A servo motor's shaft carries its rotor and all that turns with it at up to 3,000 rpm, under torque peaks of 85 N m and 1,500 N sideways, 25 mm in front of the mounting face. In front of that face, clamping rings of 24 mm bore grip it from 24 to 36.5 mm, and a coupling stops on its end at 50 mm; behind the face follow a 30 mm lip seal against oil (3.5 to 10.5 mm), a 30 x 72 x 19 bearing (14 to 33 mm), a keyed rotor core of 36 mm bore (71 to 263 mm) with a 6 mm balancing ring at each end, a 25 x 52 x 15 bearing (from 290 mm), a keyed 20 mm brake hub (313 to 330 mm), a 14 mm magnet hub with a set screw at 386.5 mm, in line with the core's key, and an 8 mm bellows hub (404 to 410 mm). The yearly need is 3,000.

Every neighbour has to slide on from one end or the other, so the diameters fall away both ways from a 40 mm collar between the front bearing and the core. The front bearing and the first balancing ring bear on it.

C45 bar is turned, and ground between centres so that all seats run true. At the 24 mm end the side load bends with 1,500 × 25 / 1,357 = 28 MPa and the peak torque shears with 31 MPa. That leaves a wide margin for the shoulder's notch effect.

The seal's track is 29.9 mm, ground to +0/-0.02, so the 30 mm bearing passes over it with about 0.1 mm to spare. A 30 mm lip seal wants a shaft of 29.87 to 30 mm (h11); a track of 29.8 mm would be 0.07 mm too thin. At 3,000 rpm it runs under the lip at 4.7 m/s, and there plain C45 is too soft and would wear into a groove that leaks: the track is induction-hardened to 55 HRC before it is ground, over the seal's width only, so that the circlip's groove behind it stays soft. A 22° lead-in lets the lip climb. Both keyways are 6 mm wide and 3.5 mm deep. Grooves for two circlips hold the front bearing and the brake hub, and a flat 0.5 mm deep sets the magnet hub's angle. A 12 mm stub, 8 mm long, ends the shaft at the front.

CAD program (CadQuery, mm):

```python
"""Shaft."""

from math import radians, tan
import cadquery as cq

LEAD = 0.5  # lead-in chamfer
BEARING_FIT = 0.01  # k5
FRONT_BEARING, FRONT_BEARING_X = (30, 72, 19), -14  # 6306, the fixed bearing: 24,000 h under 1,500 N at 3,000 rpm
RETAINER_X = FRONT_BEARING_X - FRONT_BEARING[2]
STACK_X = -71
STACK_L = 192
STACK_END = STACK_X - STACK_L
CORE_SEAT_D = 36
CORE_KEY = (6, 6, 190)
BALANCE_T = 6
REAR_BEARING = (25, 52, 15)
REAR_BEARING_X = -290
HUB_X = -313
HUB_L = 17
KEY, KEY_SEAT = (6, 6, 14), 3.5  # DIN 6885 A
TACHO_HUB_X = -360
TACHO_HUB_L = 30
SET_SCREW_Z = -26.5
SHAFT_FLAT = 0.5
BELLOWS_X = -404
BELLOWS_HUB = 6
SHAFT_END_D, SHAFT_END_L, STUB_D, STUB_L = 24, 50, 12, 8  # IEC 60072 shaft end, k6, plain
SEAL_TRACK_D, SEAL_LEAD = 29.9, (1.2, 3)  # +0/-0.02, within the lip's h11, hardened to 55 HRC; the bearing passes over the track without touching it; the lip climbs 22 degrees
SHAFT_COLLAR_D, HUB_BORE, TACHO_HUB_BORE, TAIL_D = 40, 20, 14, 8
TAIL_X = BELLOWS_X - BELLOWS_HUB
FRONT_CLIP, HUB_CLIP = (28.6, 1.5, 3.5), (19, 1.2, 2.6)  # DIN 471 for 30 and 20: groove, thickness, width
CLIP_PLAY, CENTRE_D = 0.1, 4  # the shaft is ground between centres


def groove(bottom, z0, z1):
    return cq.Workplane("XY", origin=(0, 0, z0)).circle(bottom / 2 + 2).circle(bottom / 2).extrude(z1 - z0)


def radial(r, z):
    """A plane that looks outward, with its X along the motor's axis."""
    return cq.Workplane(cq.Plane(origin=(0, r, z), xDir=(0, 0, 1), normal=(0, 1, 0)))


CORE_END = STACK_END - BALANCE_T
SHAFT_STEPS = [  # diameter, and where it ends, from the front
    (STUB_D, SHAFT_END_L), (SHAFT_END_D, 0), (SEAL_TRACK_D, FRONT_BEARING_X + 1, *SEAL_LEAD), (FRONT_BEARING[0] + BEARING_FIT, RETAINER_X),
    (SHAFT_COLLAR_D, STACK_X + BALANCE_T), (CORE_SEAT_D, CORE_END - 2), (32, REAR_BEARING_X), (REAR_BEARING[0] + BEARING_FIT, HUB_X),
    (HUB_BORE - 0.01, HUB_X - HUB_L - 4), (18, TACHO_HUB_X), (TACHO_HUB_BORE - 0.02, TACHO_HUB_X - TACHO_HUB_L - 2), (12, BELLOWS_X + 1), (TAIL_D, TAIL_X)]
SHAFT_GROOVES = [(FRONT_CLIP[0], FRONT_BEARING_X, FRONT_BEARING_X + FRONT_CLIP[1] + CLIP_PLAY), (HUB_CLIP[0], HUB_X - HUB_L - HUB_CLIP[1] - CLIP_PLAY, HUB_X - HUB_L)]
KEY_X, FLAT_X, FLAT_L = HUB_X - HUB_L / 2, TACHO_HUB_X + SET_SCREW_Z, 8
STACK_MIDDLE = STACK_X - STACK_L / 2
KEYWAY_FLOOR, KEYWAY_L = CORE_SEAT_D / 2 - KEY_SEAT, CORE_KEY[2] + CORE_KEY[0] + 1


def stepped(steps, start):
    """The outline of a stepped shaft, each outer corner with its lead-in; a step may name a longer one for its front."""
    points = []
    for k, (d, end, *long_lead) in enumerate(steps):
        before, after = steps[k - 1][0] if k else 0, steps[k + 1][0] if k + 1 < len(steps) else 0
        rise, run = long_lead or (LEAD, LEAD)
        points += [(d / 2 - rise, start), (d / 2, start - run)] if d - before > 2 * LEAD else [(d / 2, start)]
        points += [(d / 2, end + LEAD), (d / 2 - LEAD, end)] if d - after > 2 * LEAD else [(d / 2, end)]
        start = end
    return points


nose, cone = SHAFT_END_L + STUB_L, CENTRE_D / 2 / tan(radians(30))
shaft = (
    cq.Workplane("XZ")
    .polyline([(0, nose - cone), (CENTRE_D / 2, nose), *stepped(SHAFT_STEPS, nose), (CENTRE_D / 2, TAIL_X), (0, TAIL_X + cone)])
    .close()
    .revolve(360, (0, 0, 0), (0, 1, 0))
)
for clip in SHAFT_GROOVES:
    shaft = shaft.cut(groove(*clip))
shaft = (
    shaft
    .cut(radial(HUB_BORE / 2 - KEY_SEAT, KEY_X).slot2D(KEY[2], KEY[0]).extrude(KEY[1]))
    .cut(radial(KEYWAY_FLOOR, STACK_MIDDLE).slot2D(KEYWAY_L, CORE_KEY[0]).extrude(CORE_KEY[1]))
    .cut(radial(TACHO_HUB_BORE / 2 - SHAFT_FLAT, FLAT_X).rect(FLAT_L, TACHO_HUB_BORE).extrude(1))
)

result = shaft
```
